Behind the cultures, a humid incubator chamber needs a rear wall that a cloth can wipe right into the corners. It closes a stainless duct, 693 x 556 mm inside with R50 corners, whose end lies 19 mm in front of the wall's inner face; seen from the front, and measured right and up from the middle of the duct's floor, it lets through a 28 mm access tube at (243, 296), an M8 temperature probe at (189, 296) and two 8 mm gas tubes at (300, 495) and (0, 495), the last rising outward by 3°, and brackets welded behind it at (±315, 235) help to carry the chamber. It meets condensate and 70% ethanol, is heated to 120 °C for 4 hours at a time, and 600 are made a year.

A flat plate welded into the duct's end would put the seam in the very corner that has to be wiped. I draw the wall as a shallow tub instead, from 1.21 mm 304 stainless. At 600 a year a press tool is justified.

The wall runs into its skirt through a 15 mm cove, and the skirt's corners match the duct's R50. Of the skirt's 19 mm, the last 4 mm are straight, so its edge meets the duct squarely for a butt weld that can be polished flush on an open, smooth face.

The holes are pierced after drawing, when the metal no longer moves, and all lie in the flat. Those for the tubes are 0.1 mm larger than the tubes, close enough to weld. That is also enough for the sloping one: at 3° an 8 mm tube needs 8.07 mm. The probe's hole is 8.4 mm.

CAD program (CadQuery, mm):

```python
"""Chamber back, seen from the front: x runs right from the duct's middle, y up from 245 mm below
the duct's floor, and z forward from the wall's inner face."""

import cadquery as cq

T18 = 1.21
ROOM_W = 693
ROOM_H = 556
ROOM_R = 50
FLOOR = 245
ROOM_Z = FLOOR + ROOM_H / 2
COVE = 15
SKIRT = 19
PORT = (243, 541)
PROBE = (189, 541)
PORT_D = 28
GAS = (300, 740)
VENT = (0, 740)


def tub(grow, high=SKIRT):
    """The chamber's coved rear end, grown all round; it opens toward +z."""
    return (
        cq.Workplane("XY", origin=(0, ROOM_Z, -grow))
        .rect(ROOM_W + 2 * grow, ROOM_H + 2 * grow)
        .extrude(high + grow)
        .edges("|Z")
        .fillet(ROOM_R + grow)
        .faces("<Z")
        .edges()
        .fillet(COVE + grow)
    )


BACK_HOLES = [(PORT, PORT_D + 0.1), (GAS, 8.1), (VENT, 8.1), (PROBE, 8.4)]

back = tub(T18).cut(tub(0))
for place, d in BACK_HOLES:
    back = back.cut(cq.Workplane("XY").moveTo(*place).circle(d / 2).extrude(-15))

result = back
```
